Output shaft of a pneumatic swivel drive, 3,000 a year. It carries the tool and takes its torque from a separate pinion pressed in from below. Depths are from the tool face.

- Tool: four M3 screws on a 15 mm circle; 5 mm centring sleeves at each and in the middle.
- Bearing inner ring, 20 mm bore and 23.6 mm outside, from 3.4 to 8.4 mm depth.
- Outer ring, 26.4 mm inside, with open rollers that need covering.
- Fixed plate from 0.7 to 3.2 mm: bore 24.6 mm, widening to 27.7 mm below 2.25 mm.
- Pinion teeth end at 12.1 mm. Above them stand a 7.03 mm spigot, 4.4 mm long, and a hexagon, 5.46 mm across flats and 4.4 mm long.
- Body bore: 27 mm, narrowing to 10.6 mm below 10.9 mm.
- A 2.5 mm cable passes through the middle.
- Push 1,100 N, pull 260 N, torque peaks 3.4 N m.

Everything but the hexagon and the tool holes is round, so the shaft is turned from stainless 420 bar. Hub and pinion seat are ground in one holding, which keeps the pinion true to the bearing.

The hub is 20.01 mm for a light press in the bearing. A 22.5 mm shoulder takes the push at about 15 MPa and stays clear of the outer ring. A groove for a snap ring under the bearing takes the pull. Above the rollers a 27.2 mm rim, 0.6 mm thick, roofs them and runs inside the plate's wider bore.

The pinion seat is 7 mm, 0.03 mm tight on the spigot. Its mouth is tapered 1 mm deep, so the hexagon enters its broached socket before the fit grips. A corner of the hexagon lines up with a tool hole.

The 15 mm circle is tight inside this hub: outside each M3 thread 1 mm of steel remains, and 0.8 mm at the grinding undercut.

The model, in FreeCAD:

```python
"""Flanged shaft, tool face up at z = 27.9: a depth from the tool face is 27.9 less z."""

from math import cos, pi, radians, sin, tan

import FreeCAD as App
import Part
from FreeCAD import Vector

HEIGHT = 27.2
EDGE, LEAD = 0.2, 0.3  # broken edges and lead-in chamfers
PLATE_T = 2.5
PLATE_Z = HEIGHT - PLATE_T
M3_CORE = 2.5
SHIM_T = 0.2
MAIN = (20, 31, 5, 23.6, 26.4)  # slim crossed-roller ring, static load 1.29 kN radial and 2.9 kN axial
MAIN_TOP = PLATE_Z - SHIM_T
MAIN_Z = MAIN_TOP - MAIN[2]
SNAP_GROOVE_D = 19.2
SNAP_GROOVE_W = 1.3
FLANGE_D, FLANGE_TOP, FLANGE_EDGE_R = 24, 27.9, 0.5
LOAD_CIRCLE, LOAD_THREAD, RECESS_D, RECESS_DEPTH, PASSAGE_D = 15, 3, 5, 1.3, 3
LOAD_HOLES = [(LOAD_CIRCLE / 2 * cos(k * pi / 2), LOAD_CIRCLE / 2 * sin(k * pi / 2)) for k in range(4)]
RECESS_EDGE = 0.1
LOAD_TAP_DEPTH, LOAD_DRILL_DEPTH = 6, 7
SHOULDER_D, SHOULDER_H, HUB_Z, BOSS_D, BOSS_Z = 22.5, 0.3, 17.4, 10, 15.8
SHIELD_D = 27.2
SHIELD_T = 0.6
SHIELD_Z = MAIN_TOP + SHOULDER_H
HUB_D = MAIN[0] + 0.01
UNDERCUT_W, UNDERCUT_DEPTH = 1, 0.2  # run-out for the grinding wheel
SEAT_D = 7
SEAT_DEPTH = 4.6
SPIGOT_LEN = 4.4
SEAT_TAPER = UNDERCUT_W  # the seat's mouth is tapered so deep that the hexagon has entered before the fit grips
HEX_AF = 5.5
HEX_LEN = 4.4
HEX_LEAD = 0.3
CHIP_ROOM = 0.6
PINION_TOP = BOSS_Z + SPIGOT_LEN + HEX_LEN
HEX_END = PINION_TOP + EDGE


def turned(points, mouth=(0, 0, 0), way=(0, 0, 1)):
    """A solid of revolution about the way from the mouth, from (radius, height) corners."""
    corners = [Vector(r, 0, h) for r, h in points]
    profile = Part.Face(Part.makePolygon(corners + corners[:1]))
    solid = profile.revolve(Vector(0, 0, 0), Vector(0, 0, 1), 360)
    solid.Placement = App.Placement(Vector(*mouth), App.Rotation(Vector(0, 0, 1), Vector(*way)))
    return solid


def drilling(mouth, way, steps, point=118):
    """What stepped drills take away, each ending in its point."""
    slope, corners = tan(radians(90 - point / 2)), [(0, -1), (steps[0][0] / 2, -1)]
    for (d, depth), (next_d, _) in zip(steps, [*steps[1:], (0, 0)]):
        corners += [(d / 2, depth), (next_d / 2, depth + (d - next_d) / 2 * slope)]
    return turned(corners, mouth, way)


hub, boss, snap_z, seat_z = HUB_D / 2, BOSS_D / 2, MAIN_Z - SNAP_GROOVE_W, BOSS_Z + SEAT_DEPTH
shaft = turned([
    (0, seat_z + HEX_LEAD), (HEX_AF / 2, seat_z + HEX_LEAD), (HEX_AF / 2 + HEX_LEAD, seat_z), (SEAT_D / 2, seat_z),
    (SEAT_D / 2, BOSS_Z + SEAT_TAPER), (SEAT_D / 2 + LEAD, BOSS_Z), (boss, BOSS_Z), (boss, HUB_Z),
    (hub - LEAD, HUB_Z), (hub, HUB_Z + LEAD), (hub, snap_z), (SNAP_GROOVE_D / 2, snap_z),
    (SNAP_GROOVE_D / 2, MAIN_Z), (hub, MAIN_Z), (hub, MAIN_TOP - UNDERCUT_W), (hub - UNDERCUT_DEPTH, MAIN_TOP - UNDERCUT_W),
    (hub - UNDERCUT_DEPTH, MAIN_TOP), (SHOULDER_D / 2, MAIN_TOP), (SHOULDER_D / 2, SHIELD_Z), (SHIELD_D / 2, SHIELD_Z),
    (SHIELD_D / 2, SHIELD_Z + SHIELD_T), (FLANGE_D / 2, SHIELD_Z + SHIELD_T), (FLANGE_D / 2, FLANGE_TOP), (0, FLANGE_TOP),
])
rim = [e for e in shaft.Edges if isinstance(e.Curve, Part.Circle) and abs(e.CenterOfMass.z - FLANGE_TOP) < 1e-4]
shaft = shaft.makeFillet(FLANGE_EDGE_R, rim)

# Hexagon socket for the pinion, with room for the broach's chips
shaft = shaft.cut(drilling((0, 0, seat_z), (0, 0, 1), [(HEX_AF, HEX_END + CHIP_ROOM - seat_z)], 140))
hex_r = HEX_AF / 2 / cos(pi / 6)
hex_corners = [Vector(hex_r * cos(k * pi / 3), hex_r * sin(k * pi / 3), seat_z) for k in range(6)]
hexagon = Part.Face(Part.makePolygon(hex_corners + hex_corners[:1]))
shaft = shaft.cut(hexagon.extrude(Vector(0, 0, HEX_END - seat_z))).removeSplitter()

# Passage, load threads and centring seats
shaft = shaft.cut(Part.makeCylinder(PASSAGE_D / 2, FLANGE_TOP - BOSS_Z + 1, Vector(0, 0, BOSS_Z)))
for x, y in [(0, 0), *LOAD_HOLES]:
    shaft = shaft.cut(turned([
        (0, 0), (RECESS_D / 2 + RECESS_EDGE, 0), (RECESS_D / 2, RECESS_EDGE),
        (RECESS_D / 2, RECESS_DEPTH), (0, RECESS_DEPTH),
    ], (x, y, FLANGE_TOP), (0, 0, -1)))
for x, y in LOAD_HOLES:
    shaft = shaft.cut(drilling((x, y, FLANGE_TOP), (0, 0, -1), [(LOAD_THREAD, LOAD_TAP_DEPTH), (M3_CORE, LOAD_DRILL_DEPTH)], 140))

result = shaft.removeSplitter()
Part.show(result)
```
